On the left handlebar of a tiller, a 25 mm steel tube, one small part must anchor the clutch cable's casing and hold the engine's stop button within the thumb's reach. Measured forward from the clutch lever's pivot, the tube is straight and free from 17 to 77 mm; the 2 mm wire runs to the lever 20 mm above the tube's axis, its 6 mm casing comes from the front and pushes rearward with about 230 N, and the button, with a 22 mm mushroom head, an M16 x 1 neck 14 mm long and a 14 mm body below, faces up on the inboard side. It stands in rain and vibration, goes on over the tube's rear end before the lever and the grip, and 4,000 are needed a year.

Nearly every feature here runs along the tube: its bore, the wire's slot, the arm for the button. That makes an extrusion natural. I saw 32 mm lengths from a 6063-T6 profile, which doesn't rust, and only drill, tap and slit them.

The body is 36 x 52 mm round a 25 mm bore. A 2 mm slit below the tube and an M5 screw 19 mm under its axis turn it into a clamp; the screw has a clear hole on one side of the slit and a thread on the other.

Above the tube a slot 3 mm wide is open at the top, so the wire is laid in with its end fitting on. The casing then seats in a 6.2 mm hole, 10 mm deep, bored from the front.

The inboard arm is 16 mm thick, enough for the button's whole thread. It puts the button 33 mm from the tube's axis, so the mushroom head clears the body by 4 mm.

CAD program (CadQuery, mm):

```python
"""Clutch holder.

z runs rearward along the tube's axis, from the front face at z = 0,
which sits 51 mm forward of the clutch lever's pivot; y is up, x inboard.
"""

import cadquery as cq

BAR_D = 25
HOLDER_L = 32
CABLE_Z = 20
SWITCH_AT = (33, 2)
CLAMP_Z = -19

body = (
    cq.Workplane("XY")
    .rect(36, 52)
    .extrude(HOLDER_L)
    .edges("|Z and <Y")
    .fillet(4)
    .edges("|Z and >Y")
    .fillet(14)
)

# the stop button faces up, inboard of the lever
switch_seat = (
    cq.Workplane("XY", origin=(0, -14, 0))
    .box(SWITCH_AT[0] + 12, SWITCH_AT[1] + 14, HOLDER_L, centered=False)
    .edges("|Z and >X and <Y")
    .fillet(4)
    .edges("|Z and >X and >Y")
    .fillet(2)
)

bar = cq.Workplane("XY").circle(BAR_D / 2).extrude(HOLDER_L)

# the wire is laid in from above
wire_slot = (
    cq.Workplane("XY")
    .center(0, CABLE_Z + 10)
    .slot2D(23, 3, 90)
    .extrude(HOLDER_L)
)

clamp_gap = cq.Workplane("XY").center(0, -15).rect(2, 30).extrude(HOLDER_L)

# the cable's casing ends here
casing = (
    cq.Workplane("XZ", origin=(0, CABLE_Z, 0))
    .polyline([(0, 0), (3.1, 0), (3.1, 10), (0, 11.9)])
    .close()
    .revolve(360, (0, 0), (0, 1))
)

switch_bore = (
    cq.Workplane("XZ", origin=(*SWITCH_AT, HOLDER_L / 2))
    .circle(16 / 2)
    .extrude(200, both=True)
)

clamp_plane = cq.Workplane("YZ", origin=(0, CLAMP_Z, HOLDER_L / 2))
clamp_thread = clamp_plane.circle(5 / 2).extrude(200, both=True)
clamp_clearance = clamp_plane.circle(5.5 / 2).extrude(-20, combine=False)

result = (
    body.union(switch_seat)
    .cut(bar)
    .cut(wire_slot)
    .cut(clamp_gap)
    .cut(casing)
    .cut(switch_bore)
    .cut(clamp_thread)
    .cut(clamp_clearance)
)
```
